Each rear wheel of a welding cart needs a hub that runs greased on a fixed 12 mm axle and holds the wheel's two pressed discs together for good. The discs have 16.2 mm holes and sit on a spacer tube (17 mm bore, 22 mm outside), with their outer faces 17 mm to each side of the wheel's middle plane; washers on the axle face the hub 31.5 mm inward and 19 mm outward of that plane, and 1 mm of end float is wanted. The wheel carries up to 500 N at its middle plane, the discs must not be crushed in assembly, and 40,000 hubs are made a year.

One tubular rivet can be bearing, distance piece and fastener. It is 16 mm outside with a reamed 12.2 mm bore, and 49.5 mm long between the washers. At 500 N the bore sees under 1 MPa on average, which greased steel bears at walking pace.

Cold heading suits the volume and forms the inner collar, 21 mm across and 3 mm thick, so C10C is the material. It is tumbled and zinc plated. The collar bears on the inner disc, and the shank runs on inward to the washer.

The outer end is rolled over the other disc into a rim 20 mm across and 1.5 mm high. That rim lands over the spacer, which backs the disc. The tail is drilled to a 1 mm wall first. Its section is 47 mm2 against the shank's 84, so at 235 MPa it gives at 11 kN and the shank only at 20. The tail rolls before the bore is upset.

The part in OpenSCAD (millimetres):

```openscad
// Hub bush. A tubular rivet: its headed collar and rolled tail pinch both discs on the spacer.
// It reaches in to the inner washer on the axle, and runs greased.
// Drawn with its tail rolled; z is 0 at the wheel's middle plane and points outward.

$fn = 96;

SHEET = 1.5;  // the discs' thickness
TRAY_W = 290;  // across the cart, between the inner faces of the two wheels' inner washers
AXLE_WASHER_T = 2.5;
END_FLOAT = 0.5;
WHEEL_Y = 179;
DISC_T = SHEET;
HUB_SEAT = 15.5;
HUB_D = 16;
HUB_BORE = 12.2;
HUB_COLLAR_D = 21;
HUB_COLLAR_T = 3;
HUB_FILLET = 0.2;
HUB_OUT = 18.5;
HUB_TAIL_T = 1;  // the tail is drilled thin, so that it rolls over long before the shank yields
DRILL_POINT = 118;
WASHER_Y = [TRAY_W / 2, WHEEL_Y + HUB_OUT + END_FLOAT];  // the inner faces of the washers on each side of a wheel
HUB_IN = WHEEL_Y - WASHER_Y[0] - AXLE_WASHER_T - END_FLOAT;
BOSS_TOP = HUB_SEAT + DISC_T;

mouth = HUB_D / 2 - HUB_TAIL_T;
roll = HUB_OUT - BOSS_TOP;

// points along an arc about c, from angle a to angle b
function arc(c, r, a, b) =
    let (n = ceil($fn * abs(b - a) / 360))
    [for (i = [0:n]) let (t = a + (b - a) * i / n) c + r * [cos(t), sin(t)]];

module section() {
    f = HUB_FILLET;
    shank = HUB_D / 2;
    rim = HUB_COLLAR_D / 2;
    collar_top = -BOSS_TOP;
    collar_bottom = collar_top - HUB_COLLAR_T;
    csk_depth = (mouth - HUB_BORE / 2) / tan(DRILL_POINT / 2);

    polygon(concat(
        [[HUB_BORE / 2, -HUB_IN]],
        arc([shank - f, -HUB_IN + f], f, -90, 0),

        // collar
        arc([shank + f, collar_bottom - f], f, 180, 90),
        arc([rim - f, collar_bottom + f], f, -90, 0),
        arc([rim - f, collar_top - f], f, 0, 90),
        arc([shank + f, collar_top + f], f, 270, 180),

        // rolled tail
        arc([mouth + roll, BOSS_TOP], roll - HUB_TAIL_T, 180, 0),
        arc([mouth + roll, BOSS_TOP], roll, 0, 180),

        // countersink, down to the bore
        [[HUB_BORE / 2, BOSS_TOP - csk_depth]]
    ));
}

rotate_extrude() section();
```
